Behind a slot in each side of a robot's torso, technicians reach service connections. In daily use the slot is closed by a small cover.

- Torso: a white upright cylinder of 225 mm outer radius.
- Slot: 16 mm wide and 44 high.
- Threads: two M3 brass inserts flush in the torso's wall, on the slot's upright centreline, 30 mm above and below its middle.
- The cover lies close all round, so that no fingernail or dust gets under it.
- Nothing, screw heads included, stands more than 4 mm off the torso.
- No sharp edges, since children touch it.
- It carries no load beyond a hand.
- 40 a year, in the torso's colour.

A flat plate would touch the round torso only along its middle and gape by 0.3 mm at its long edges. I therefore hollow the back to the torso's 225 mm radius. For 40 small pieces a year, sintering in PA12 gives that curve without a tool, and the piece is smoothed and painted.

At 24 x 72 mm with 5 mm corners, it laps the slot by 4 mm at the sides and by 14 at the ends, where the screws need room. It is 2.5 mm thick in the middle, and its outer edge is rounded by 1.2 mm.

The screw holes are 3.4 mm, with a 6.5 mm recess 1 mm deep. That leaves 1.5 mm under the head, and a low button head then stands 3.2 mm off the torso.

The part in CadQuery (millimetres):

```python
"""Port cover."""

import cadquery as cq

CLEAR = {3: 3.4, 4: 4.5, 5: 5.5, 6: 6.6, 8: 9}  # clearance holes
BODY_R = 225
FLAP_W = 24
FLAP_H = 72
FLAP_T = 2.5
FLAP_PITCH = 60

body = (
    cq.Workplane("XZ", origin=(0, 0, -BODY_R))
    .circle(BODY_R)
    .extrude(FLAP_H, both=True)
)
screws = [(0, s * FLAP_PITCH / 2) for s in (-1, 1)]

cover = (
    cq.Workplane("XY", origin=(0, 0, -2))
    .box(FLAP_W, FLAP_H, FLAP_T + 2, centered=(True, True, False))
    .edges("|Z")
    .fillet(5)
    .faces(">Z")
    .edges()
    .fillet(1.2)
    .cut(body)
    .faces(">Z")
    .workplane(origin=(0, 0, 0))
    .pushPoints(screws)
    .cboreHole(CLEAR[3], 6.5, 1)
)

result = cover
```
